A swinging latch keeps an underwater vehicle in its garage. It has two like side plates, 95.5 mm apart; design the plate. Sixteen a year.

Origin at the pivot pin, x toward the catch bar, y up.
- Pivot and catch bar: 20 mm pins, 245 mm apart.
- Cylinder pin: 20 mm, pressed in, 55 mm from the pivot at 29° above x.
- A post between the plates, held by M8 screws, at (110, 14).
- A zinc anode with an M6 stud, at (85, 8).
- A fixed proximity switch looks for metal at (6, 85) when shut, and must find none when open.

The arm points 26° down when shut and 9° up when open. There it must stop against a vertical face 35 mm behind the pivot, which spans 10 mm below to 30 mm above it.

A 1 g surge pulls each plate with 3.3 kN along x. Sea water, 1,000 m.

A flat plate can carry every one of these points, so it is laser-cut from 10 mm 6061-T6 and anodised. Aluminium keeps the swinging weight low for the cylinder. The pin holes are reamed after cutting, since a laser edge is too rough for a pin fit.

The outline is drawn tight round five discs: 24 mm radius at the pivot, 20 mm at the catch bar, 18 mm at the cylinder pin, 11 mm at the switch's flag and 10 mm at a heel behind the pivot. The heel lies at (−21, 28), so that at 9° up it touches the stop face, and the plate itself limits the swing.

The flag stands up as a finger, 22 mm wide at its tip, with a hollow of 10 mm radius at its root. A straight edge from flag to catch bar would fail the switch: at 9° up the switch looks at (53, 66), which is 13 mm inside such an edge, so an open latch would read as shut. With the edge brought down to the cylinder pin's disc, the nearest metal is 22 mm from the open switch's axis. When the latch is shut, that axis lies 5 mm inside the finger's edge.

The weakest section is beside the catch bar's hole: (40 − 20) × 10 = 200 mm², which bears 16.5 MPa at 3.3 kN.

The cylinder pin's hole is 19.97 mm, for the press fit. The outline's edges are broken by 0.3 mm, as hands reach in here.

CAD program (CadQuery, mm):

```python
"""Latch arm."""

import math
import cadquery as cq

CLEAR = {3: 3.4, 4: 4.5, 5: 5.5, 6: 6.6, 8: 9, 10: 11, 12: 13.5}
EDGE_BREAK = 0.3
ANODE_STUD = 6
LINK = 10
PIN = 20
CRANK = 55
CRANK_HOLE = PIN - 0.03
ROOF_BAR = 40
LATCH_BARS = (350, 440)
LATCH_Y = 295
LATCH_LENGTH = 245
LATCH_ANGLE = -26
LATCH_CRANK = 29
LATCH_SWING = 35
LATCH_POSTS = ((110, 14),)
LATCH_ANODE = (85, 8)
LATCH_FLAG = (85, 90)


def polar(radius, angle):
    return radius * math.cos(math.radians(angle)), radius * math.sin(math.radians(angle))


def belt(wheels):
    """A sketch that runs anticlockwise round circles (x, y, radius); a negative radius is a hollow."""
    normals = []
    for (x0, y0, r0), (x1, y1, r1) in zip(wheels, wheels[1:] + wheels[:1]):
        normals.append(math.degrees(math.atan2(y1 - y0, x1 - x0) - math.acos((r0 - r1) / math.hypot(x1 - x0, y1 - y0))))
    outline = cq.Workplane("XY")
    for k, (x, y, radius) in enumerate(wheels):
        sweep = (normals[k] - normals[k - 1]) % 360 - (360 if radius < 0 else 0)
        bend = [polar(radius, normals[k - 1] + sweep * part) for part in (0, 0.5, 1)]
        start, middle, end = [(x + dx, y + dy) for dx, dy in bend]
        outline = outline.lineTo(*start) if k else outline.moveTo(*start)
        outline = outline.threePointArc(middle, end)
    return outline.close()


LATCH_LUG = polar(CRANK, LATCH_CRANK)


def link_plate(outline, *holes, thickness=LINK):
    """holes: (diameter, points), ..."""
    part = outline.extrude(thickness).faces("|Z").edges().chamfer(EDGE_BREAK)
    for diameter, points in holes:
        part = part.cut(cq.Workplane("XY").pushPoints(points).circle(diameter / 2).extrude(thickness))
    return part


LATCH_HEEL = (
    cq.Location((0, 0, 0), (0, 0, 1), -LATCH_ANGLE - LATCH_SWING)
    * cq.Location((LATCH_Y - LATCH_BARS[0] + ROOF_BAR / 2 + 10, 24, 0))
).toTuple()[0]  # it meets the stop face when the latch is open


def make_latch_arm():
    """Its flag stands up as a finger, so that the switch finds no metal when the latch is open."""
    outline = belt([
        (0, 0, 24),
        (LATCH_LENGTH, 0, 20),
        (*LATCH_LUG, 18),
        (21, 55, -10),
        (*polar(*LATCH_FLAG), 11),
        (LATCH_HEEL[0], LATCH_HEEL[1], 10),
    ])
    return link_plate(
        outline,
        (PIN, [(0, 0), (LATCH_LENGTH, 0)]),
        (CRANK_HOLE, [LATCH_LUG]),
        (CLEAR[8], LATCH_POSTS),
        (ANODE_STUD, [LATCH_ANODE]),
    )


result = make_latch_arm()
```
